The operator's controls for air and cooling sit in a box on the left of a bench dispenser, and this is its front half; 300 a year. Seen from the front, with x from the machine's middle, y from its front and z from the bench, the rear half fills x −337.1 to −245 and z 249.9 to 543.1, and ends at y 434. It has M3 nuts at y 426: x −325 and −258 above and below, z 300 and 490 on the left. Its own wall closes the right side at x −245. Fit a mains rocker (cut-out 28.5 x 22), two 230 V controllers (cut-out 45 x 45, front 48 x 48, 84 deep), a throttle (12 mm), a gauge (40 mm, rim 44) and a regulator (30 mm, ring 38). Four 12 mm sockets face upward. Wires need 20 mm behind the controllers.

One sheet makes the front, left side, top and bottom; the rear half closes the rest. It is 1.5 mm DC01, laser-cut, bent and painted. All cut-outs come with the blank, and the corners close by folding, without welds.

The shell measures 94 x 297 mm outside, which slips over the rear half with 0.4 mm of play. It is 110 mm deep, so the 84 mm controllers leave about 24 mm for wires.

All controls stand in one column at x −293. The rocker is at the top, then both controllers 59 mm apart, which leaves 11 mm between their fronts. Throttle, gauge and regulator follow below.

Six screws round the rear edge free the whole front with its controls. Because it carries 230 V units, it has a hole for an earth stud of its own.

The part in CadQuery (millimetres):

```python
"""Box front."""

import cadquery as cq

SHEET = 1.5
CLEAR = {3: 3.4, 4: 4.5, 5: 5.5, 6: 6.6, 8: 9}
HALF_W = 245
ROCKER_CUT = (28.5, 22)
BOX_SIDE_EARTH = (375, 262)
COLUMN_Y = (310, 434)
TOP_Z = 545
BOX_X = (-339, -HALF_W)
BOX_Y = (324, COLUMN_Y[1])
BOX_Z = (248, TOP_Z)
BOX_MID = -293
BOX_ROCKER_Z, CONTROLLERS_Z, THROTTLE_Z, GAUGE_Z, REGULATOR_Z = 524, (479, 420), 379, 337, 287
CONTROLLER_CUT = 45
THROTTLE_D = 12
GAUGE_D = 40
REGULATOR_D = 30
SOCKET_D = 12
BOX_SOCKETS, BOX_OUTLETS = [(-324, 352), (-324, 398)], [(-264, 352), (-264, 395)]
BOX_SCREWS_X, BOX_SCREW_Y, BOX_SIDE_SCREWS_Z = (-325, -258), 426, (300, 490)


def block(x, y, z):
    return cq.Workplane("XY", origin=(x[0], y[0], z[0])).box(x[1] - x[0], y[1] - y[0], z[1] - z[0], centered=False)


def inset(span, first):
    return span[0] + first, span[1] - first


FOLD = 2 * SHEET  # outer radius of a bend in the covers

(left, right), (front, back), (bottom, top) = BOX_X, BOX_Y, BOX_Z
x, z = (left + FOLD, right), inset(BOX_Z, FOLD)
leg_y = (front + FOLD + SHEET / 2, back)

# front with the top and bottom flanges
box = (
    cq.Workplane("YZ", origin=(x[0], 0, 0))
    .moveTo(back, bottom)
    .lineTo(front + FOLD, bottom)
    .tangentArcPoint((front, z[0]), relative=False)
    .lineTo(front, z[1])
    .tangentArcPoint((front + FOLD, top), relative=False)
    .lineTo(back, top)
    .lineTo(back, top - SHEET)
    .lineTo(front + FOLD, top - SHEET)
    .tangentArcPoint((front + SHEET, z[1]), relative=False)
    .lineTo(front + SHEET, z[0])
    .tangentArcPoint((front + FOLD, bottom + SHEET), relative=False)
    .close()
    .extrude(x[1] - x[0])
)

# front with the left flange
side = (
    cq.Workplane("XY", origin=(0, 0, z[0]))
    .moveTo(right, front)
    .lineTo(x[0], front)
    .tangentArcPoint((left, front + FOLD), relative=False)
    .lineTo(left, back)
    .lineTo(left + SHEET, back)
    .lineTo(left + SHEET, front + FOLD)
    .tangentArcPoint((x[0], front + SHEET), relative=False)
    .lineTo(right, front + SHEET)
    .close()
    .extrude(z[1] - z[0])
)

# the two left corners are closed by folding alone
box = (
    box.union(side)
    .union(block((left, left + SHEET), leg_y, inset(BOX_Z, SHEET + 0.2)))
    .union(block(BOX_X, leg_y, (bottom, bottom + SHEET)))
    .union(block(BOX_X, leg_y, (top - SHEET, top)))
)

# screws through the bottom and top flanges, then the left one
box = (
    box.copyWorkplane(cq.Workplane("XY", origin=(0, 0, bottom)))
    .pushPoints([(s, BOX_SCREW_Y) for s in BOX_SCREWS_X])
    .circle(CLEAR[3] / 2)
    .cutBlind(top - bottom)
    .copyWorkplane(cq.Workplane("YZ", origin=(left, 0, 0)))
    .pushPoints([(BOX_SCREW_Y, h) for h in BOX_SIDE_SCREWS_Z])
    .circle(CLEAR[3] / 2)
    .cutBlind(SHEET)
)

front_plane = cq.Workplane("XZ", origin=(BOX_MID, front, 0))
box = (
    box.copyWorkplane(front_plane)
    .center(0, BOX_ROCKER_Z)
    .rect(*ROCKER_CUT)
    .cutBlind(-SHEET)
    .copyWorkplane(front_plane)
    .pushPoints([(0, height) for height in CONTROLLERS_Z])
    .rect(CONTROLLER_CUT, CONTROLLER_CUT)
    .cutBlind(-SHEET)
)
for height, d in ((THROTTLE_Z, THROTTLE_D), (GAUGE_Z, GAUGE_D), (REGULATOR_Z, REGULATOR_D)):
    box = box.copyWorkplane(front_plane).pushPoints([(0, height)]).circle((d + 0.2) / 2).cutBlind(-SHEET)

box = (
    box.copyWorkplane(cq.Workplane("XY", origin=(0, 0, TOP_Z)))
    .pushPoints(BOX_SOCKETS + BOX_OUTLETS)
    .circle((SOCKET_D + 0.2) / 2)
    .cutBlind(-SHEET)
    .copyWorkplane(cq.Workplane("YZ", origin=(left, 0, 0)))
    .pushPoints([BOX_SIDE_EARTH])
    .circle(4 / 2)
    .cutBlind(SHEET)  # flush earth stud
)

result = box
```
